Guide rollers in a stacker's mast each need a short fixed axle that also holds a side pad. All distances are outward from the face of the steel web that carries it.

- Web: 20 mm thick, with a 45 mm hole. Behind it another pad slides past, so nothing may stand out there.
- Roller: bearing of 45 bore, 89 outside, 25 wide. It must start at 5 mm, where its track begins, and must not creep on the axle.
- Radial load: up to 20 kN.
- The track's web stands at 38. An acetal pad, 28 diameter and 6 thick with a 12 mm stem 13 long, must stop 0.5 short of it, with about 2 mm of shims under it.
- Rollers and pads are replaced in service.
- 2,400 a year.

The roller's middle lies 17.5 mm from the web, so bending is 20 kN x 17.5 mm = 350 N m. A solid 45 mm section sees 39 MPa. I can therefore use weldable S355, turned from bar, which suits 2,400 a year.

The spigot fills the web's hole at 44.9. Its end has an 8 mm bevel, where it is welded all round and ground flush for the passing pad. A 56 mm collar, 5 thick, sets the roller's place. The seat is 45.01, a light press fit.

A circlip groove follows right behind the roller, at 30 to 31.85, and needs a land beyond it, so the stub ends at 34.5. That leaves 3.5 to the track's web, too little for a 6 mm pad. So I sink the pad in a recess 30 wide and 5 deep. Its stem goes in a reamed 12 mm hole that ends short of the highly bent root.

CAD program (build123d, mm):

```python
"""Roller stub. Its spigot fills the web, and is welded all round in the bevel at its end."""

from build123d import *

UP = (0, 0, 1)
DOWN = (0, 0, -1)
RIGHT = (1, 0, 0)
REAR = (0, 1, 0)
SHAFT_PRESS = 0.01
CHANNEL_T = 20
ROLLER_W = 25
ROLLER_BORE = 45
STUB_SPIGOT, STUB_BEVEL, STUB_COLLAR_D, STUB_COLLAR, STUB_L = 45, 8, 56, 5, 34.5  # 20 kN on a roller gives 39 MPa in the stub and 33 in its weld
PAD_STEM = 12
PAD_RECESS = (30, 5)
ROLLER_GROOVE = (42.5, STUB_COLLAR + ROLLER_W, 1.85)
LOW = (Align.CENTER, Align.CENTER, Align.MIN)


def at(point, axis=UP, x=None):
    """The place whose z runs along axis."""
    return Plane(origin=point, x_dir=x or (REAR if abs(axis[0]) > 0.9 else RIGHT), z_dir=axis).location


def outline(points, mode=Mode.ADD):
    """A polygon in the open sketch, whichever way round its points run."""
    area = sum(a[0] * b[1] - b[0] * a[1] for a, b in zip(points, [*points[1:], points[0]]))
    Polygon(*(points if area > 0 else points[::-1]), align=None, mode=mode)


def bosses(points, axis, d, length, mode=Mode.ADD):
    with Locations(*[at(p, axis) for p in points]):
        Cylinder(d / 2, length, align=LOW, mode=mode)


def holes(points, axis, d, depth):
    bosses(points, axis, d, depth, Mode.SUBTRACT)


def revolved(profile, place=Location(), mode=Mode.ADD):
    """Turns an outline of (radius, z) about z."""
    with BuildPart(mode=Mode.PRIVATE) as turned:
        with BuildSketch(Plane.XZ):
            outline(profile)
        revolve(axis=Axis.Z)
    add(place * turned.part, mode=mode)


def groove(radius, size):
    d, start, width = size
    return [(radius, start), (d / 2, start), (d / 2, start + width), (radius, start + width)]


recess = PAD_RECESS

spigot, seat, collar = STUB_SPIGOT / 2 - 0.05, (ROLLER_BORE + SHAFT_PRESS) / 2, STUB_COLLAR_D / 2
with BuildPart() as stub:
    revolved([(0, -CHANNEL_T), (spigot - STUB_BEVEL, -CHANNEL_T), (spigot, STUB_BEVEL - CHANNEL_T), (spigot, 0), (collar, 0), (collar, STUB_COLLAR), (seat, STUB_COLLAR),
              *groove(seat, ROLLER_GROOVE), (seat, STUB_L - 0.8), (seat - 0.8, STUB_L), (0, STUB_L)])
    holes([(0, 0, STUB_L)], DOWN, PAD_STEM, PAD_RECESS[1] + 14)
    if recess:
        holes([(0, 0, STUB_L)], DOWN, *recess)

result = stub.part
```
